- Guides shielding gas round the arc at the end of a welding torch.
- Datum: the shoulder of the ceramic insulator that it pushes up against; distances run toward the arc.
- Insulator: 15.8 mm across for the first 8 mm, 19 mm at the shoulder. A spring ring, 16.4 mm across when free, sits 5.3 mm from the datum and must grip the nozzle.
- Tip holder: live, 12.5 mm across; gas leaves it 22 mm from the datum.
- Contact tip: live, 8 mm across to 45 mm, then tapering to 4 mm at 51 mm.
- The user pulls the nozzle off by hand to clear spatter.
- Radiant heat and spatter from a 200 A arc at low duty.
- 3,000 a year.

The nozzle must touch neither tip nor tip holder, hold by friction, and shed spatter. A plain 16 mm bore does the first two: it squeezes the spring ring by 0.4 mm and leaves 1.75 mm of air round the tip holder. A short flare to 17 mm at the rear leads it over the ring.

From 30 mm on, the bore narrows to 12 mm at the mouth, which gathers the gas round the wire. Beside the tip's 8 mm shoulder there is still 2.7 mm of gap. The nozzle is 54 mm long and ends 3 mm beyond the tip, so the tip is sheltered but the arc stays in sight.

It is turned from C360 brass, which conducts heat away from the mouth, with walls of 1.5 mm behind and 1.3 mm at the mouth. Two shallow grooves near the rear give fingers a hold. Nickel plating, 5 µm, makes spatter easier to knock off.

CAD program (CadQuery, mm):

```python
"""Nozzle. z runs toward the arc; the datum, the insulator's shoulder, lies at z = -6."""

import cadquery as cq


def turned(*profile):
    """Revolves (diameter, z) points about z."""
    return (
        cq.Workplane("XZ")
        .polyline([(d / 2, z) for d, z in profile])
        .close()
        .revolve(360, (0, 0, 0), (0, 1, 0))
    )


NOZZLE_PROFILE = [(14.6, 48), (19, 26), (19, -6)]
NOZZLE_BORE, NOZZLE_RINGS = [(17, -6), (16, -5), (16, 24), (12, 48)], (-1, 3)

result = turned(*NOZZLE_PROFILE, *NOZZLE_BORE)
for z in NOZZLE_RINGS:
    result = result.cut(turned((18.2, z - 1), (20, z - 1), (20, z), (18.2, z)))
```
